The right-hand frame plate of a robot's 2 kg head joins neck, eyes and jaw; one a year. From the eye axis, it meets the neck reducer's 58 mm output flange, with eight M3 threads on a 50 mm circle, 87 mm behind and 89 mm below. The eye cradle turns in a 4 x 9 x 4 mm bearing on the eye axis, and the jaw in a 3 x 7 x 3 mm bearing 92 mm behind and 47 mm below. A 20 mm motor drives the eyes through two 30-tooth pulleys of 2 mm pitch. The skull's rear plate ends 107 mm behind, and a cross tie sits 53 mm behind and 73 mm above. Face and side covers also fix to this plate. The neck drive peaks at 11 N m.

The plate keeps three axes in place relative to each other, so all seats are milled in one piece of 6061-T6. It is 6 mm thick: the 4 mm eye bearing fits in with a 2 mm shoulder behind it.

Around the neck axis the plate widens to a 31 mm radius, 2 mm more than the flange. A recess 1 mm deep centres the flange. At 11 N m, the eight screws share 11 / 0.025 = 440 N, or 55 N each.

The eye motor sits 74.06 mm from the eye axis, because two 30-tooth pulleys at that distance suit a stock 208 mm belt. Its holes are slots with 0.3 mm of travel each way for tensioning. The motor's pulley runs just outside the plate and, at 18.6 mm across, covers the three screws on their 15 mm circle. So the tension is set in steps: take off belt and pulley, shift the motor, tighten its screws, refit both and check.

A large window takes out about 35 g that the neck would otherwise lift. Threads for the covers go straight through, so the plate needs only two set-ups.

The part in CadQuery (millimetres):

```python
"""Right skull plate, as seen from the front of the robot.

Origin on the eye axis, midway between the eyes: x points out through the plate, y to the back of the head, z up.
"""

import math
import cadquery as cq

NECK_Z = 588
EYE_Y, EYE_Z = -80, 853
NOD_Y, NOD_Z = 7, 176
NOD_WALL_X = (44, 52)
SKULL_X = (72, 78)
SKULL_REAR_Y = (101, 107)
SKULL_DISC_R = 31
SKULL_PEAK = (20, 72)
SKULL_TIE = (53, 73)
PITCH_MOTOR_SPOT = (49.6, 55)
SMALL_BELT_TAKE_UP = 0.3
CHEEK_BLOCK_Z = (-62, -30)
JAW_Y = 92
JAW_Z = -47
PRESS = 0.02
LEAD_IN = 0.3
PILOT_DEPTH = 2.2
CLEARANCE = {2: 2.4, 2.5: 2.9, 3: 3.4}
COUNTERBORE = {2: 4.2, 3: 6.2}
BEARINGS = {683: (3, 7, 3, 4.3), 684: (4, 9, 4, 5.6)}  # bore, outside, width, inner ring

WALL = SKULL_X[1] - SKULL_X[0]
HEAD_AXIS = (NOD_Y - EYE_Y, NECK_Z + NOD_Z - EYE_Z)

MOTOR_SHAFT_D = 4
MOTOR_PILOT_D = 9
MOTOR_GRIP = 3.8
GEAR_OUTPUT_D = 58
GEAR_SCREW_LEVEL = NOD_WALL_X[1] + 23.3


def circle_of(count, radius, first=0, centre=(0, 0)):
    angles = [math.radians(first + 360 * k / count) for k in range(count)]
    return [(centre[0] + radius * math.cos(a), centre[1] + radius * math.sin(a)) for a in angles]


def middle(span):
    return (span[0] + span[1]) / 2


SKULL_REAR_SCREWS = [(middle(SKULL_REAR_Y), z) for z in (-18, 22, 45)]
CHEEK_BLOCK_SCREWS = [(24, middle(CHEEK_BLOCK_Z) + z) for z in (-8, 8)]
BROW_PLATE_SCREWS = [(20, 54), (20, 63)]
WALL_SCREWS = [(36, -4), (90, -8), (85, 50)]


def wrap(sketch, *circles):
    """The outline that a string takes anticlockwise round circles (u, v, radius); radius 0 is a corner, under 0 a hollow."""
    runs = []
    for (u0, v0, r0), (u1, v1, r1) in zip(circles, circles[1:] + circles[:1]):
        turn = math.atan2(v1 - v0, u1 - u0) - math.acos((r0 - r1) / math.hypot(u1 - u0, v1 - v0))
        c, s = math.cos(turn), math.sin(turn)
        runs.append(((u0 + c * r0, v0 + s * r0), (u1 + c * r1, v1 + s * r1)))
    sketch = sketch.moveTo(*runs[0][0])
    for (_, end), (following, _) in zip(runs, runs[1:] + runs[:1]):
        sketch = sketch.lineTo(*end)
        if math.dist(end, following) > 1e-6:
            sketch = sketch.tangentArcPoint(following, relative=False)
    return sketch.close()


def bore(mouth, way, d, depth, lead=LEAD_IN):
    """A seat with its lead-in; way (1 or -1 along x) points out of the mouth."""
    return (
        cq.Workplane("XY", origin=mouth)
        .polyline([(0, 0), (0, d / 2 + lead), (-way * lead, d / 2), (-way * depth, d / 2), (-way * depth, 0)])
        .close()
        .revolve(360, (0, 0), (1, 0))
    )


def seat_d(size):
    outside = BEARINGS[size][1]
    return outside - (PRESS if outside > 25 else PRESS / 2)


def bearing_seat(plate, size, mouth, way):
    """An N7 seat whose shoulder touches the outer ring only."""
    _, outside, width, inner = BEARINGS[size]
    return (
        plate.cut(bore(mouth, way, seat_d(size), width))
        .pushPoints([mouth[1:]])
        .hole(round((outside + inner) / 2, 1))
    )


# The plate, drawn on its outer face, with a lug round the neck axis
rear = SKULL_REAR_Y[1]
plate = wrap(
    cq.Workplane("YZ", origin=(SKULL_X[1], 0, 0)),
    (20, -62, 4),
    (46, -75, -9),
    (*HEAD_AXIS, SKULL_DISC_R),
    (rear + 6, -54, -6),
    (rear, -40, 0),
    (rear - 4, 62, 4),
    (*SKULL_TIE, 5.5),
    (*SKULL_PEAK, 7),
    (0, 0, 10),
    (9, -21, -7),
).extrude(-WALL)

window = (
    cq.Workplane("YZ", origin=(SKULL_X[0], 0, 0))
    .polyline([(46, -28), (78, -28), (78, -2), (84, 8), (84, 36), (52, 36), (46, 6)])
    .close()
    .extrude(WALL)
    .edges("|X")
    .fillet(5)
)
plate = plate.cut(window)
plate = bearing_seat(plate, 684, (SKULL_X[0], 0, 0), -1)

# The motor's seat is drawn out along its belt, which runs to the eye axis: the motor slides to tension the belt
angle = math.degrees(math.atan2(PITCH_MOTOR_SPOT[1], PITCH_MOTOR_SPOT[0]))
travel = 2 * SMALL_BELT_TAKE_UP
pilot_d = MOTOR_PILOT_D + 0.1
pilot = (
    cq.Workplane("YZ", origin=(SKULL_X[0], *PITCH_MOTOR_SPOT))
    .slot2D(travel + pilot_d, pilot_d, angle)
    .extrude(PILOT_DEPTH)
)
motor_screws = circle_of(3, 7.5, centre=PITCH_MOTOR_SPOT)
plate = (
    plate.cut(pilot)
    .pushPoints([PITCH_MOTOR_SPOT])
    .hole(MOTOR_SHAFT_D + 4 * SMALL_BELT_TAKE_UP)
    .pushPoints(motor_screws)
    .slot2D(travel + CLEARANCE[2], CLEARANCE[2], angle)
    .cutThruAll()
    .pushPoints(motor_screws)
    .slot2D(travel + COUNTERBORE[2], COUNTERBORE[2], angle)
    .cutBlind(-(WALL - MOTOR_GRIP))
)

# Clearance holes, then M3 threads
plate = (
    plate.pushPoints(SKULL_REAR_SCREWS)
    .hole(CLEARANCE[3])
    .pushPoints([SKULL_TIE])
    .hole(CLEARANCE[2.5])
    .pushPoints(CHEEK_BLOCK_SCREWS + BROW_PLATE_SCREWS + WALL_SCREWS)
    .hole(3)
)

# Seat and screws of the nod gear's output flange
plate = (
    plate.cut(bore((SKULL_X[0], *HEAD_AXIS), -1, GEAR_OUTPUT_D, 1))
    .pushPoints(circle_of(8, 25, 22.5, HEAD_AXIS))
    .cboreHole(CLEARANCE[3], COUNTERBORE[3], SKULL_X[1] - GEAR_SCREW_LEVEL)
)

plate = bearing_seat(plate, 683, (SKULL_X[1], JAW_Y, JAW_Z), 1)

result = plate
```
